The deck is the top of a tilting cradle and carries a turntable with a 2,000 kg load. We make 120 a year. The origin is the turntable's centre, with x forward.

On top:
- A slewing ring, 486 mm outside, with 24 M12 x 60 screws on 460 mm; its flange is 44.5 mm deep. It must shift 0.5 mm each way to set gear backlash. The load tips it with up to 8.7 kN m.

From below:
- A drive plate, 180 by 320 mm, centred at x = 119.1, with a 119.9 mm spigot and M12 screws at ±55, ±143 from its centre. Its face must be parallel to the ring's.
- Two live brush holders, 49 mm across, passing up at x = -87, y = ±50. Their carrier takes M8 screws at x = -128 and -64, y = ±87.

The cradle's sides are 646 mm apart inside and 528 mm long. Everything is welded before the ring is fitted.

Welding will warp the plate, so the two faces that matter are milled afterwards. The ring's seat is routed 2 mm deep. Its 487 mm edge leaves the 0.5 mm of shift, and its inner edge is at 400 mm. The cradle is then turned over onto that seat, and a pocket of 190 by 330 mm is faced 1.5 mm deep for the drive plate, which makes the two parallel.

The blank is 20 mm S235, plasma-cut to 528 by 646 mm. Where both cuts overlap, 16.5 mm remains. The ring's screws enter 15.5 mm, so they find full thread and don't stand out below. The tipping moment puts 4 × 8,700 / (24 × 0.46) = 3.2 kN on the worst screw, which is light for M12.

A 120 mm bore locates the drive's spigot. The brush holders pass through 60 mm holes, with 5.5 mm of air round the live metal. Four M12 and four M8 threads hold the drive and the brush carrier.

The model, in build123d:

```python
"""Cradle deck. Its top lies at z = 0."""

from math import cos, radians, sin, tan
from types import SimpleNamespace as Sizes
from build123d import *

def polar(radius, angle):
    return Vector(radius * cos(radians(angle)), radius * sin(radians(angle)))


def circle_of(diameter, count, start=0):
    return [polar(diameter / 2, start + 360 * k / count) for k in range(count)]


def involute(angle):
    return tan(angle) - angle


def centres(module, teeth, shift):
    """The centre distance of a pair whose pinion is shifted; teeth is their sum, in which inner teeth count as negative."""
    slope = working = radians(PRESSURE_ANGLE)
    for _ in range(6):
        working -= (involute(working) - involute(slope) - 2 * shift * tan(slope) / teeth) / tan(working) ** 2
    return module * abs(teeth) / 2 * cos(slope) / cos(working)


SIDES = (-1, 1)  # near, far
DOWN = (Align.CENTER, Align.CENTER, Align.MAX)
CRADLE_Y = 338
SIDE_T = 15
SIDE_X = 264
DECK_TOP = 47
DECK_T = 20
INNER_Y = CRADLE_Y - SIDE_T
PRESSURE_ANGLE = 20
RING = Sizes(outside=486, height=56, depth=44.5, track=414, gap=1.5, ball=20, balls=52, outer_circle=460, inner_circle=375, screws=24, teeth=67, tips=326.5)
RING_Z, RING_SEAT_D = 45, 400
RING_SET = 0.5  # the ring slides so far each way in its seat, to set the backlash before its screws are tightened
TABLE_MODULE, TABLE_PINION_TEETH, TABLE_SHIFT = 5, 18, 0.6  # the shift flattens the flanks: 870 MPa at the rated load, 940 at the drive's peak
TABLE_PINION_X = centres(TABLE_MODULE, TABLE_PINION_TEETH - RING.teeth, TABLE_SHIFT)
ADAPTER_PILOT = 120
ADAPTER_WIDTH = 180
ADAPTER_LENGTH = 320
FACING_DEPTH, FACING_MARGIN, FACING_R = 1.5, 5, 25  # the adapter's seat under the deck is cut after welding, parallel to the slewing ring's
ADAPTER_SCREWS = [Vector(a * 55, b * 143) for a in SIDES for b in SIDES]
BRUSH_X, BRUSH_SPAN = -87, 100
BRUSHES = [Vector(BRUSH_X, s * BRUSH_SPAN / 2) for s in SIDES]
HOLDER_HOLE = 60
INSULATOR_X = -96
INSULATOR_SCREWS = [Vector(INSULATOR_X + a * 32, b * 87) for a in SIDES for b in SIDES]
RING_SCREWS = circle_of(RING.outer_circle, RING.screws)
RING_REGISTER = RING.outside + 2 * RING_SET
FACING_WIDTH, FACING_LENGTH = ADAPTER_WIDTH + 2 * FACING_MARGIN, ADAPTER_LENGTH + 2 * FACING_MARGIN

with BuildPart() as deck:
    Box(2 * SIDE_X, 2 * INNER_Y, DECK_T, align=DOWN)
    with BuildSketch():
        Circle(RING_REGISTER / 2)
        Circle(RING_SEAT_D / 2, mode=Mode.SUBTRACT)
    extrude(amount=RING_Z - DECK_TOP, mode=Mode.SUBTRACT)
    with BuildSketch(Plane.XY.offset(-DECK_T)), Locations((TABLE_PINION_X, 0)):
        RectangleRounded(FACING_WIDTH, FACING_LENGTH, FACING_R)
    extrude(amount=FACING_DEPTH, mode=Mode.SUBTRACT)
    with Locations(*RING_SCREWS):
        Hole(12 / 2)
    with Locations((TABLE_PINION_X, 0)):
        Hole(ADAPTER_PILOT / 2)
        with Locations(*ADAPTER_SCREWS):
            Hole(12 / 2)
    with Locations(*BRUSHES):
        Hole(HOLDER_HOLE / 2)
    with Locations(*INSULATOR_SCREWS):
        Hole(8 / 2)

result = deck.part
```
